Two pairs of precision bearings stand back to back on a 90.003 mm spindle seat, and this part keeps their inner rings apart while a locknut clamps the whole row. The inner rings are 106 mm outside; a stationary spacer with a 106.8 mm bore surrounds the part and sets the outer rings apart by the same width, for which the row has up to 15 mm. Any difference between the two widths changes the bearings' preload of about 2 kN, at speeds up to 3,000 rpm; 150 are needed a year.

Width and parallel faces are what count here, since an error of a few micrometres goes straight into the preload. I turn the ring from 100Cr6 tube, harden it so the faces don't bed in, and grind it to width in one setting with the spacer that surrounds it. Both then come out equal whatever the exact figure is.

The width is 12 mm. The bore is 90.05 mm, which slides over the seat without being pressed. The outside matches the inner rings at 106 mm, so it supports their full faces and stays 0.4 mm a side clear of the stationary spacer. All four edges have 0.5 mm chamfers, so no burr can hold a face off its ring.

The part in FreeCAD (millimetres):

```python
"""Inner spacer."""

import FreeCAD as App
import Part
from FreeCAD import Vector

BEARING_BORE = 90
INNER_RING_D = 106
SPACER_W = 12
SPACER_BORE = BEARING_BORE + 0.05  # slides over the bearing seat
EDGE = 0.5
outside = INNER_RING_D
bore = SPACER_BORE
height = SPACER_W

part = Part.makeCylinder(outside / 2, height).cut(Part.makeCylinder(bore / 2, height))
rims = [e for e in part.Edges if isinstance(e.Curve, Part.Circle)]
part = part.makeChamfer(EDGE, rims)

result = part
Part.show(result)
```
